This blade of a pair of curved thinning shears carries the plain cutting edge, and 3,000 are needed a year. Take the pivot axis at the inner face as datum, with x toward the tip and y toward the blade's back. The mating comb is flat to x = 20 mm, then curves toward this blade's side to a 210 mm radius; when free it is bent 2 degrees more, which keeps the crossing edges pressed. When shut, its tooth ends lie at y = 6.8 mm on the flat and fall to 1.8 mm at 99 mm along the face; its slots begin to round off at y = -1.9 to -1.1 mm, and its tip is at 97.5 mm. The blade turns on a 4.16 mm journal against a 9 mm washer, 0.8 mm thick, whose far side lies 2.8 mm from the inner face. A handle of tough steel meets it at x = -23 mm, from y = -0.7 to -6.4 mm. A jam puts 100 N on the handle, 44 mm beyond that joint. It works in damp hair and is resharpened.

The edge must pass every tooth end yet stop short of the slot bottoms, so it runs at y = -1.1 mm on the flat and rises to 0.3 mm toward the tip. It is 420 stainless at 55 HRC, laser cut from 3 mm plate, rolled to the comb's radius and ground to 2.8 mm.

A 30 degree bevel thins the outer side, and a steeper 50 degree one makes the cutting edge. Behind a 0.5 mm land the inner face falls away by 1 degree, so only the land and a ride behind the pivot rub.

The washer lies in a recess 0.8 mm deep, which leaves a 2 mm web for the 4.2 mm bore. From 17 mm behind the pivot the tang is ground back by 0.15 mm, so its softer end near the weld never bears. At the weld, 100 N × 44 mm on a section of about 12.7 mm³ gives 350 MPa. Annealed 420 yields at about 345 MPa, so the weld and the tang's end must be tempered to about 28 HRC, not annealed; they then yield at some 650 MPa.

The model, in FreeCAD:

```python
"""Plain blade. The pivot is on Z and the inner face at z = 0, with the blade below it.
The back is toward +Y and the tip toward -X, so X runs against the brief's x.
A station is a distance from the pivot along the inner face."""

from math import degrees, radians, tan
import FreeCAD as App
import Part
from FreeCAD import Vector

PLATE, FACE_STOCK, EDGE_STOCK = 3, 0.2, 0.2
BLADE_T = PLATE - FACE_STOCK
FLAT, CURVE_R, BLANK_END = 20, 210, 99
LAND, RELIEF, RIDE = 0.5, 1, 8
RIDE_END, TANG_RELIEF = 17, 0.15  # behind the ride the tang is ground back, so that only hard steel bears
BACK = [(-15.5, 5), (0, 6.3), (30, 7), (65, 6.3), (BLANK_END, 4.5)]  # station, distance from the centre line
TANG_W = 6.8
HEEL_R = 2
EDGE_R = 1.5
RECESS_D = 9.6
PLAIN_WEB = 2
COMB_TIP = 97.5
PLAIN_TIP, PLAIN_NOSE_R = COMB_TIP - 0.5, 7  # the point passes the whole of the last tooth
EDGE_LINE = (-1.1, 0.3)
SHOULDER, SHOULDER_R = 8.5, 2
EDGE_PLUNGE, EDGE_LAND, EDGE_BEVEL, EDGE_ANGLE = 12, 0.3, 30, 50
BORE_D = 4.2  # runs on the screw's journal
WELD_X = 23  # the butt weld
HEEL = (-BACK[0][0], -BACK[0][1])
NECK_OUT = (26, 6.4)
NECK_IN = (26.5, 3.3)
WELD_OUT, WELD_IN = [(WELD_X, a[1] + (b[1] - a[1]) * (WELD_X - a[0]) / (b[0] - a[0])) for a, b in (((0, TANG_W), NECK_OUT), (HEEL, NECK_IN))]


def station(s):
    """The frame on the inner face at a station."""
    turn = -degrees(max(s - FLAT, 0) / CURVE_R)
    return (
        App.Placement(Vector(-min(s, FLAT), 0, -CURVE_R), App.Rotation(Vector(0, 1, 0), turn))
        * App.Placement(Vector(0, 0, CURVE_R), App.Rotation())
    )


def on_blade(s, y=0, h=0):
    return station(s).multVec(Vector(0, y, h))


def edge_y(s):
    """An edge runs straight along the flat and falls away toward the tip."""
    return EDGE_LINE[0] + (EDGE_LINE[1] - EDGE_LINE[0]) * (max(s - FLAT, 0) / (BLANK_END - FLAT)) ** 2


def line(a, b):
    return Part.LineSegment(a, b).toShape()


def tangent_arc(start, direction, end):
    """An arc that leaves its start along a unit direction."""
    chord = end - start
    toward = direction + chord * (1 / chord.Length)
    middle = start + toward * (chord.Length / toward.Length**2)
    return Part.Arc(start, middle, end).toShape()


def round_heel(back):
    """The back from where the heel's rounding ends, and the rounding, which ends on the line to the weld."""
    heel = Vector(HEEL[0], -HEEL[1], 0)
    along = (Vector(WELD_X, -WELD_IN[1], 0) - heel).normalize()
    inward = Vector(along.y, -along.x, 0)
    first, last = back.FirstParameter, back.LastParameter
    low, high = first, first + 0.05 * (last - first)
    for _ in range(50):
        u = (low + high) / 2
        touch, tangent = back.valueAt(u), back.tangentAt(u)
        centre = touch + Vector(-tangent.y, tangent.x, 0) * HEEL_R
        if (centre - heel).dot(inward) < HEEL_R:
            low = u
        else:
            high = u
    middle = centre + (heel - centre).normalize() * HEEL_R
    arc = Part.Arc(touch, middle, centre - inward * HEEL_R).toShape()
    return back.Curve.toShape(u, last), arc


def blade_plan():
    """Back, heel and tang of the blade, and its edge."""
    root, end = (y - EDGE_STOCK for y in EDGE_LINE)
    points = [Vector(on_blade(s).x, y, 0) for s, y in BACK]
    spline = Part.BSplineCurve()
    spline.interpolate(points)
    back, heel = round_heel(spline.toShape())
    start, tip = heel.valueAt(heel.LastParameter), points[-1]
    p = [
        start,
        Vector(WELD_X, -WELD_IN[1], 0),
        Vector(WELD_X, -WELD_OUT[1], 0),
        Vector(0, -TANG_W, 0),
        Vector(-SHOULDER + SHOULDER_R, -TANG_W, 0),
        Vector(-SHOULDER, -TANG_W + SHOULDER_R, 0),
        Vector(-SHOULDER, root - SHOULDER_R, 0),
        Vector(-SHOULDER - SHOULDER_R, root, 0),
        Vector(-FLAT, root, 0),
        Vector(tip.x, end, 0),
        tip,
    ]
    tang = [
        line(p[0], p[1]),
        line(p[1], p[2]),
        line(p[2], p[3]),
        line(p[3], p[4]),
        tangent_arc(p[4], Vector(-1, 0, 0), p[5]),
        line(p[5], p[6]),
        tangent_arc(p[6], Vector(0, 1, 0), p[7]),
        line(p[7], p[8]),
        tangent_arc(p[8], Vector(-1, 0, 0), p[9]),
        line(p[9], p[10]),
    ]
    return Part.Face(Part.Wire([*tang, back, heel]))


def curved_plate():
    """The plate, flat round the pivot and rolled to one radius beyond."""
    end = BLANK_END + 5
    middle = (FLAT + end) / 2
    side = 2 * TANG_W

    def at(s, h):
        return on_blade(s, side, h)

    inner, outer = Vector(WELD_X + 1, side, 0), Vector(WELD_X + 1, side, -BLADE_T)
    profile = Part.Wire([
        line(inner, at(FLAT, 0)),
        Part.Arc(at(FLAT, 0), at(middle, 0), at(end, 0)).toShape(),
        line(at(end, 0), at(end, -BLADE_T)),
        Part.Arc(at(end, -BLADE_T), at(middle, -BLADE_T), at(FLAT, -BLADE_T)).toShape(),
        line(at(FLAT, -BLADE_T), outer),
        line(outer, inner),
    ])
    return Part.Face(profile).extrude(Vector(0, -4 * TANG_W, 0))


def nose(y, r):
    """What lies beyond a blade's round end, whose tip is at x = 0."""
    beyond = Part.makeBox(1.5 * r, 4 * TANG_W, 4 * PLATE, Vector(-r, -2 * TANG_W, -2 * PLATE))
    return beyond.cut(Part.makeCylinder(r, 4 * PLATE, Vector(r, y, -2 * PLATE)))


def section(s, y, h, points):
    """A polygon across the blade at a station, drawn from the point (y, h)."""
    return Part.makePolygon([on_blade(s, y + p, h + q) for p, q in points], True)


def loft(sections):
    """A smooth solid through the sections."""
    return Part.makeLoft(sections, True, False, False, 8)


def ground_bevel(start, land, angle):
    """What the wheel takes off along an edge: a slope that rises from the land toward the outer face."""
    rise = tan(radians(angle))
    run = 2 * PLATE / rise
    profile = [(-1, rise), (-1, -run * rise), (run, -run * rise)]
    stations = (start, *range(FLAT - 4, BLANK_END, 4), BLANK_END)
    return loft([section(s, edge_y(s), -land, profile) for s in stations])


def land_line():
    """Where the relief begins, as (station, y): slantwise across the tang in front of the ride, then along the edge."""
    return [(-RIDE, TANG_W), *[(s, edge_y(s) + LAND) for s in (*range(0, BLANK_END, 4), BLANK_END)]]


def relief():
    """What is ground off the inner face, so that the blades touch only where their edges cross and at the ride."""
    rise, run = tan(radians(RELIEF)), 2.5 * TANG_W
    profile = [(-1, rise), (run, -run * rise), (run, 1)]
    sections = [section(s, y, 0, profile) for s, y in land_line()]
    across = loft(sections[:2])
    along = loft(sections[1:])
    return across.fuse(along)


def faces_out(face):
    """Whether a face belongs to the blade's outer side."""
    u0, u1, v0, v1 = face.ParameterRange
    return face.normalAt((u0 + u1) / 2, (v0 + v1) / 2).z < -0.9


def on_rim(edge):
    middle = (edge.FirstParameter + edge.LastParameter) / 2
    return abs(edge.tangentAt(middle).x) > 0.5 or edge.Length < TANG_W / 2


def blade_blank():
    """A curved blade, rounded on its outer side and relieved on its inner, with a recess at the pivot."""
    plan = blade_plan().translated(Vector(0, 0, -CURVE_R)).extrude(Vector(0, 0, 2 * CURVE_R))
    blank = curved_plate().common(plan).Solids[0]
    outer = [face for face in blank.Faces if faces_out(face)]
    rim = [edge for face in outer for edge in face.Edges if on_rim(edge)]
    tang_relief = Part.makeBox(
        2 * (WELD_X - RIDE_END), 4 * TANG_W, 2 * TANG_RELIEF, Vector(RIDE_END, -2 * TANG_W, -TANG_RELIEF)
    )
    depth = BLADE_T - PLAIN_WEB
    recess = Part.makeCylinder(RECESS_D / 2, 2 * depth, Vector(0, 0, -BLADE_T - depth))
    return blank.makeFillet(EDGE_R, rim).cut(relief()).cut(tang_relief).cut(recess)


tip = nose(EDGE_LINE[1], PLAIN_NOSE_R)
tip.Placement = station(PLAIN_TIP)

result = (
    blade_blank()
    .cut(tip)
    .cut(ground_bevel(EDGE_PLUNGE, EDGE_LAND, EDGE_BEVEL))
    .cut(ground_bevel(EDGE_PLUNGE, 0, EDGE_ANGLE))
    .cut(Part.makeCylinder(BORE_D / 2, 2 * PLATE, Vector(0, 0, -PLATE)))
    .removeSplitter()
)
Part.show(result)
```
